Underground cables enter a substation through openings in its steel floors. Each opening must be shut on delivery, and stay shut around whatever cables the site brings in.

- The opening is 580 x 200 mm with corner radii of 80 mm, in a flat 5 mm floor. The seal lies on top.
- Number, diameter and place of the cables are known only on site, where the fitter has only hand tools.
- In the tightest room, switchboard uprights stand 310 mm from the opening's centre at either end, and a cover 120 mm from it in front.
- It carries no load but itself; nobody steps there.
- The space below is open to damp ground air at -45 to 40 °C. Protection is IP23.
- Four go into each station, 240 a year.

Since the cables are unknown, a plate with ready holes or glands would be wrong for most sites. A plain rubber sheet can be pierced anywhere. If the hole is cut smaller than the cable, the rubber stretches and closes round it.

I choose EPDM, because it stays flexible at -45 °C and withstands damp and ozone. At 4 mm a knife still goes through it by hand, while it spans the 200 mm opening without support.

The blank is 610 x 230 mm, cut from sheet. That gives 15 mm of overlap along every edge of the opening to glue to the floor. It also leaves 5 mm to the uprights at each end and 5 mm to the cover, so there is hardly room for more. The corners have a radius of 10 mm.

CAD program (OpenSCAD, mm):

```openscad
// Cable seal. Shuts a cable opening, and is pierced on site.

$fn = 96;

cable_hole = [580, 200];
overlap = 30;  // added to the opening's width and height
r = 10;
t = 4;

module rect(size, r) {
    offset(r = r)
        square([size[0] - 2 * r, size[1] - 2 * r], center = true);
}

linear_extrude(height = t)
    rect([cable_hole[0] + overlap, cable_hole[1] + overlap], r);
```
